The top edge of an acrylic window pane stands in an aluminium channel and hangs there on a rib 1 mm high, which lies in a groove in the pane's weather face. Something must fill the gap on the other side, so that the pane can't move off the rib.

- The gap is 3.2 mm wide between pane and channel wall, 18.2 mm deep and 876 mm long. It opens downward.
- At its mouth the channel wall has a barb. It rises from nothing to 0.5 mm over the first 2 mm of depth, then steps back square.
- The channel wall is 1.8 mm thick at the mouth.
- It goes in last, by hand or roller, from the mouth.
- It must let the pane slide lengthwise as it grows, between -30 and 60 °C outdoors, and must not attack acrylic.
- One per window, 10,000 a year.

I make this as an extruded EPDM strip, cut to 876 mm. EPDM stands the weather and, unlike soft PVC, does not craze acrylic.

The solid back is 2.4 mm thick in the 3.2 mm gap. That leaves 0.8 mm, less than the rib's 1 mm, so the pane stays hooked even if the soft part is squashed flat. Two round ribs, 6 and 12 mm above the mouth, reach 0.5 mm into the pane's place and press it onto the rail's rib. Since only these ribs need squeezing, the strip can be rolled in.

It reaches 16 mm up the gap, with its upper corners rounded to 1 mm to lead in. A notch fits behind the barb and keeps the strip from working down. Below the mouth a 1.5 mm lip covers the gap and half the thickness of the channel wall.

The part in FreeCAD (millimetres):

```python
"""Rail gasket."""

import FreeCAD as App
import Part
from FreeCAD import Vector

SHEET = 3
PANE_W = 876
RAIL_H = 20
RAIL_TOP = 473
RAIL_R = 0.4
RAIL_WALL = 1.8
BARB = 0.5
BARB_L = 2
GASKET_LIP = 1.5
GASKET_GAP, GASKET_T, GASKET_H, GASKET_SQUEEZE, GASKET_RIBS = 3.2, 2.4, 16, 0.5, (6, 12)
RAIL_LIP = RAIL_TOP - RAIL_H
RAIL_IN = -SHEET / 2 - GASKET_GAP


def gasket_strip():
    """A wedge strip, rolled in behind the rail's barb: its two ribs press the pane onto the rail's rib. Drawn at its free size.
    z counts from the pane's lower edge, so the gap's mouth lies at z = 453; y counts from the middle of the pane's thickness, with the strip toward -y."""
    face, front, top, lip = -SHEET / 2, RAIL_IN + GASKET_T, RAIL_LIP + GASKET_H, RAIL_LIP - GASKET_LIP
    back = RAIL_IN - RAIL_WALL / 2
    outline = [(back, lip), (face, lip), (face, RAIL_LIP), (front, RAIL_LIP + 1), (front, top), (RAIL_IN, top),
               (RAIL_IN, RAIL_LIP + BARB_L), (RAIL_IN + BARB, RAIL_LIP + BARB_L), (RAIL_IN, RAIL_LIP), (back, RAIL_LIP)]
    points = [Vector(-PANE_W / 2, y, z) for y, z in outline]
    wedge = Part.Face(Part.makePolygon(points + points[:1])).extrude(Vector(PANE_W, 0, 0))

    def long_edges(y, z):
        """The edge that runs the length of the strip through (y, z)."""
        return [e for e in wedge.Edges if (e.CenterOfMass - Vector(0, y, z)).Length < 0.001]

    wedge = wedge.makeFillet(1, long_edges(front, top) + long_edges(RAIL_IN, top))
    wedge = wedge.makeFillet(RAIL_R, long_edges(back, lip))
    ribs = [
        Part.makeCylinder(face + GASKET_SQUEEZE - front, PANE_W, Vector(-PANE_W / 2, front, RAIL_LIP + at), Vector(1, 0, 0))
        for at in GASKET_RIBS
    ]
    return wedge.multiFuse(ribs).removeSplitter()


result = gasket_strip()
Part.show(result)
```
